A 5.4 kg robot arm has to drop into a clamping socket on the bench and lift out again by hand. Design the piece under the arm that the socket grips.

Datum is the arm's flat underside, z = 0, with z up. It has four tapped M6 holes on a 40 mm square round the axis. The socket has a recess 71.6 mm across down to z = −4.5, then a 40 H7 bore down to z = −33, and below that an open hollow 70 mm across down to the bench at z = −52. When clamped, the bore closes by only 0.06 mm. A 5 mm dowel stands 4 mm up from the recess floor, 30 mm from the axis on the −x side.

Loads at peak are 24 N m of tilting and 19.6 N m of twist about the axis. Quantity: 600 a year, used indoors.

Because the bore closes by only 0.06 mm, the fit decides whether the clamp grips at all. The shank is turned to g6, which leaves about 0.03 mm of play in the H7 bore. It is 31.5 mm long below its flange, so it fills the whole bore and ends 3 mm beyond it. The 28.5 mm of engagement turns 24 N m of tilting into a couple of about 850 N.

The flange is 71 mm across and 4.5 mm thick, and fills the recess. Four M6 countersunk screws go up through it, with their heads flush underneath so that it seats flat. The heads just fit between shank and rim, with 0.5 mm left outside.

A 5.1 mm hole takes the dowel. Its load is 19.6/0.03 = 650 N on 5 × 4 mm, or 33 MPa, which 6061-T6 carries easily. A 28 mm bore right through leaves a 6 mm wall and saves about 60 g. A 1 mm chamfer leads the shank in.

CAD program (CadQuery, mm):

```python
"""Knob."""

import cadquery as cq

MOUNT_SQUARE = 40
KNOB_D, KNOB_L, KNOB_FLANGE_D, KNOB_FLANGE_T, KNOB_BORE = 40, 36, 71, 4.5, 28
KNOB_PLAY = 0.03  # the mean play of a 40 g6 shank in the socket's 40 H7 bore, which closes by 0.06 only when clamped
INDEX_AT = (-30, 0)
INDEX_D = 5
CLEARANCE = {2: 2.4, 2.5: 2.9, 3: 3.4, 4: 4.5, 5: 5.5, 6: 6.6}
SUNK_HEADS = {3: 6.72, 6: 13.44}


def knob_profile():
    shank, flange, bore = (KNOB_D - KNOB_PLAY) / 2, KNOB_FLANGE_D / 2, KNOB_BORE / 2
    return [
        (bore + 0.5, -KNOB_L),
        (shank - 1, -KNOB_L),
        (shank, -KNOB_L + 1),
        (shank, -KNOB_FLANGE_T),
        (flange, -KNOB_FLANGE_T),
        (flange, -0.3),
        (flange - 0.3, 0),
        (bore + 0.5, 0),
        (bore, -0.5),
        (bore, -KNOB_L + 0.5),
    ]


knob = cq.Workplane("XZ").polyline(knob_profile()).close().revolve(360, (0, 0, 0), (0, 1, 0))

# countersunk holes for ISO 10642 screws, from the underside of the flange
knob = (
    knob.copyWorkplane(cq.Workplane("YX", origin=(0, 0, -KNOB_FLANGE_T)))
    .rarray(MOUNT_SQUARE, MOUNT_SQUARE, 2, 2)
    .cskHole(CLEARANCE[6], SUNK_HEADS[6], 90)
)

knob = knob.copyWorkplane(cq.Workplane("XY")).pushPoints([INDEX_AT]).hole(INDEX_D + 0.1)

result = knob
```
